- **Job:** hold one end of the thin steel strip that covers a linear axis. The strip is 136 mm wide, 0.15 thick and pulled with about 5 N.
- **Seat:** level, 138 mm wide overall and at least 14 mm long from a datum edge; at one end of the axis a block rises there. Two M3 threads lie 6.5 mm from that edge, 40 mm either side of the centre. The strip has slots there.
- **Above:** at the end of an overrun, the carriage's cover passes over the clamp. Its rim is 2 mm above the seat. Over each screw it has an opening at least 7 mm wide, with its top 4 mm above the seat; the button heads are 1.65 high. Behind the rim, a felt wiper and two sprung rollers run up onto the clamp. The rollers run 53 to 65 mm either side of the centre, and can rise 1.7 mm off the strip.
- **Environment:** metal dust, handling, occasional removal to change the strip.
- **Quantity:** 600 a year.

With the strip in place, 1.85 mm is left below the passing cover. A 1.5 mm sheet leaves 0.35 mm of clearance, and the screw heads end 0.15 + 1.5 + 1.65 = 3.3 mm above the seat, inside the openings, whose top is at 4 mm. The sprung rollers climb 1.5 mm onto the clamp, within their 1.7 mm, so thicker sheet is ruled out by them before the cover.

The clamp is a flat bar of 134 x 12 mm. It covers the strip to within 1 mm of each edge, so no loose corner can lift and catch the cover. On its screw line it reaches from 0.5 to 12.5 mm off the datum edge, which clears the block and fits the 14 mm seat.

I cut it by laser from 304 sheet, which needs no coating against handling. The corners have a 2 mm radius, and tumbling takes off the burr that would otherwise mark the strip. Two 3.4 mm holes pass the M3 screws. It has no front or back, so it can't be fitted wrongly.

CAD program (CadQuery, mm):

```python
"""Strip clamp, about its centre, with its underside on z = 0. The seat's datum edge lies at x = -6.5."""

import cadquery as cq

SIDES = (-1, 1)
CLEARANCE = {3: 3.4, 4: 4.5, 5: 5.5, 6: 6.6, 8: 9}
CLAMP_L = 134
CLAMP_W = 12
CLAMP_SCREW_Y = 40
CLAMP_T = 1.5

clamp = (
    cq.Workplane("XY")
    .rect(CLAMP_W, CLAMP_L)
    .extrude(CLAMP_T)
    .edges("|Z")
    .fillet(2)
    .faces(">Z")
    .workplane(origin=(0, 0, CLAMP_T))
    .pushPoints([(0, s * CLAMP_SCREW_Y) for s in SIDES])
    .hole(CLEARANCE[3])
)

result = clamp
```
